On each side of a cargo drone's landing gear, a brace runs from the middle of a crossbar up to the airframe. It ends in two sockets in line with each other, bored 22.4 mm and 34 mm deep, whose floors are 430.9 mm apart. Glue holds it there, and an M3 screw enters each socket from the same side, 17 mm from the floor, to locate it. A landing on skids that slip pushes it endwise with about 1.2 kN. It lives outdoors, and 120 are made a year.

A straight strut between two sockets is a piece of tube. I take 6061 of 22.225 mm outside diameter, a stock inch size that leaves 0.1 mm all round for the glue, and saw it to 430.9 mm so that it stands on both floors.

The load is compression, so I check buckling. With a 1.6 mm wall the tube has 5546 mm⁴, and pinned at both ends it holds π² × 69 000 × 5546 / 431² = 20 kN against 1.2. A thinner wall would do on paper, but this one also gives the locating screws and the glued ends something firm.

Each screw gets a 3.2 mm hole through one wall only, 17 mm from the end. Both holes lie on the same side, so they are drilled in one setting. The finished tube is anodised.

The model, in CadQuery:

```python
"""Stay. Z runs up the tube's axis from the crossbar's axis; the tube's lower end, on its socket's floor, is at z = 14.7."""

import math
import cadquery as cq

arm_count, arm_z = 8, 940
arm_step = 360 / arm_count
half_step = math.radians(arm_step / 2)
locator_clear = 3.2
collar_r = 654
ear_y = 44
strut_ds = (25, 30)
ring_r = collar_r * math.cos(half_step) + ear_y * math.sin(half_step)
skid_y = 518
skid_z = 25
splay = 20
bar_d = 25.4
stay_d = 22.225
gear_wall = 1.6
crossbar_s = 610
tee_floor = 2
tee_boss = 34
sin_splay, cos_splay = math.sin(math.radians(splay)), math.cos(math.radians(splay))
crossbar_y, crossbar_z = skid_y - crossbar_s * sin_splay, skid_z + crossbar_s * cos_splay
stay_span = math.hypot(ring_r - crossbar_y, arm_z - crossbar_z)
stay_from, stay_to = bar_d / 2 + tee_floor, stay_span - strut_ds[1] / 2 - tee_floor


def tee_locator_z(through):
    return through / 2 + tee_floor + tee_boss / 2


stay_holes = (tee_locator_z(bar_d), stay_span - tee_locator_z(strut_ds[1]))

locators = (
    cq.Workplane("XZ")
    .pushPoints([(0, s) for s in stay_holes])
    .circle(locator_clear / 2)
    .extrude(-stay_d)
)

stay = (
    cq.Workplane("XY", origin=(0, 0, stay_from))
    .circle(stay_d / 2)
    .circle(stay_d / 2 - gear_wall)
    .extrude(stay_to - stay_from)
    .cut(locators)
)

result = stay
```
